- The inner skin of an insulated incubator door, facing the samples.
- Datum: the door's middle.
- It lies in a plastic frame with a clear opening of 594.8 x 882.8 mm and square corners. Ledges 7.4 mm wide carry its edge all round.
- The door's window is 190 x 524 mm with 12 mm corners, centred 44 mm above the datum. Behind the panel, foam tape and glass overlap that opening by 9 mm.
- Rigid foam is injected behind the panel while a press holds its face, and bonds to it.
- Chamber air at 2 to 50 °C, condensate, water and 70% ethanol.
- 1,000 doors a year.

The foam will support this skin over nearly its whole area, so it needs no folds or ribs of its own. A flat sheet of 0.76 mm stainless 304 stands condensate and ethanol uncoated. Laser cutting makes outline and window in one operation, with no tool to pay for.

The panel measures 594 x 882 mm. That leaves 0.4 mm to the frame on each side: it drops in easily, yet still covers about 7 mm of each ledge, which shuts the foam in. Its corners have a 1 mm radius, small enough to fill the frame's square corners.

The window repeats the door's opening exactly, so the tape behind has its full 9 mm of metal to stick to. The 12 mm corners are also easier to wipe than sharp ones.

CAD program (build123d, mm):

```python
"""Door panel."""

from build123d import *

T_INOX = 0.76
W = 650
DOOR_H = 918
WINDOW, WINDOW_R, WINDOW_UP = (190, 524), 12, 44
GASKET_INSET = (23, 13)  # from the door's side and end edges to the middle of its gasket
RETAINER_GAP = 10
GASKET = (W - 2 * GASKET_INSET[0], DOOR_H - 2 * GASKET_INSET[1])


def grown(size, by):
    return size[0] + 2 * by, size[1] + 2 * by


with BuildPart() as panel:
    with BuildSketch():
        RectangleRounded(*grown(GASKET, -RETAINER_GAP / 2), 1)
        with Locations((0, WINDOW_UP)):
            RectangleRounded(*WINDOW, WINDOW_R, mode=Mode.SUBTRACT)
    extrude(amount=T_INOX)

result = panel.part
```
